Design the cloth over the outer end of the ring finger in an air-driven therapy glove. It carries the last bracket of the drive and half of the one before it.

Datum: the middle of the rear edge, in the plane of the side seams; Y toward the palm, Z toward the fingertip, in mm.

- Rear edge at z = 0: sewn to the finger's back panel, which arches there at 15 mm radius, 67° to each side.
- The bracket feet lie on the crown, which falls by 4° toward the tip. Their 2.2 mm studs pass at z = 4.5, 31.9 and 40.9, and the last foot ends at z = 43.9.
- A pocket under the fingertip is sewn to both side edges and round the end. It will be cut to suit, with its seam in the plane y = 0.
- The end joint bends 39°. The cloth stretches 8.4 mm with the drive, for 4 N at most.
- One per glove, 6,000 a year.

A fingertip is a dome, so this piece can't be cut flat and merely bent. I mould 1.5 mm neoprene hot over a fingertip form and let it cool there, or it would spring back flat. Then I trim it and pierce it. The cloth gives about 0.4 N/mm, so the drive's 8.4 mm costs 3.4 N.

The rear edge copies the panel's arch: 27.6 mm wide and 9.1 mm high. From there the piece narrows to 23.6 mm at z = 47 and ends in a half-round of 11.8 mm radius, 58.8 mm from the rear edge. The last foot ends at 43.9, so its bracket lies wholly on the straight part and not on the dome.

The crown drops to 5.9 mm at z = 47, which is the 4° that the bracket feet need. The three holes are 3 mm and pierced square to that slope, so the studs go in straight.

The model, in CadQuery:

```python
"""Ring tip back."""

import math
import cadquery as cq

CLOTH = 1.5
STUD_HOLE = 3
SHEET = 1.2
SPAN = 18  # between a bracket's two upturned ends
STUD_PITCH = 9
FOLD = 1.5
SHOULDER = 1.15
SHORT_FOLDS, LONG_FOLDS = 9, 11
TIPS = {"little": (13, 11, 10, 4, 12), "ring": (15, 11.8, 10.5, 6, 13.5), "middle": (14.5, 13.8, 10, 10, 14), "index": (15, 11, 11.5, 7, 13.5), "thumb": (16, 12.5, 9.5, 6, 15.5)}
WRAP_ANGLE = 67  # of a sleeve's back, to each side of its crown
TIP_TILT = 4  # of the crown, which falls toward the seam's plane at the tip


def sin(degrees):
    return math.sin(math.radians(degrees))


def cos(degrees):
    return math.cos(math.radians(degrees))


def cloth_section(z, half, height):
    face, inside = (sleeve_arch(half, height, depth) for depth in (0, CLOTH))
    parameters = list(range(len(face)))
    return (
        cq.Workplane("XY", origin=(0, 0, z))
        .spline(face, parameters=parameters)
        .lineTo(*inside[-1])
        .spline(inside[::-1], parameters=parameters)
        .close()
        .val()
    )


def bellows_length(folds):
    return (folds - 1) * FOLD + 2 * SHOULDER


def folds_at(k):
    return LONG_FOLDS if k == 2 else SHORT_FOLDS


def seat_pitch(k):
    return SPAN + SHEET + bellows_length(folds_at(k))


def tip_pitch(digit):
    return seat_pitch(1 if digit == "thumb" else 2)


def tip_height(digit, z):
    return TIPS[digit][0] * (1 - cos(WRAP_ANGLE)) - z * sin(TIP_TILT) / cos(TIP_TILT)


def sleeve_arch(half, height, depth):
    """Points of an arch on the back's side of the seam, depth under the cloth's face."""
    a, b = half / sin(WRAP_ANGLE) - depth, height / (1 - cos(WRAP_ANGLE)) - depth
    centre = height - depth - b
    end = math.degrees(math.acos(-centre / b))
    return [(a * sin(end * n / 6), -(centre + b * cos(end * n / 6))) for n in range(-6, 7)]


def sleeve(rows):
    sections = [cloth_section(*row) for row in rows]
    z, half, height = rows[-1]
    body = cq.Solid.makeLoft(sections)

    # the tip is half of the last section, turned about the crown's line
    half_space = cq.Solid.makeBox(2 * half, 2 * height, 2, cq.Vector(0, -1.5 * height, z - 1))
    profile = cq.Face.makeFromWires(sections[-1]).intersect(half_space).Faces()[0]
    tip = cq.Solid.revolve(profile, 180, cq.Vector(0, 0, z), cq.Vector(0, -1, z))
    return cq.Workplane(obj=body).union(cq.Workplane(obj=tip))


def back_rows(digit):
    """Rows of a sleeve end: distance along the seam, half width, height of the back."""
    radius, half, reach = TIPS[digit][:3]
    end, root = tip_pitch(digit) + reach, radius * sin(WRAP_ANGLE)
    return [(0, root, tip_height(digit, 0)), (end, half, tip_height(digit, end))]


def tip_studs(digit):
    """Where the three studs meet the back of a sleeve end."""
    along = [d * cos(TIP_TILT) for d in (STUD_PITCH / 2, tip_pitch(digit) - STUD_PITCH / 2, tip_pitch(digit) + STUD_PITCH / 2)]
    return [cq.Plane((0, -tip_height(digit, z), z), (1, 0, 0), (0, -cos(TIP_TILT), sin(TIP_TILT))) for z in along]


digit = "ring"

result = sleeve(back_rows(digit))
for stud in tip_studs(digit):
    result = result.cut(cq.Workplane(stud).circle(STUD_HOLE / 2).extrude(3 * CLOTH, both=True))
```
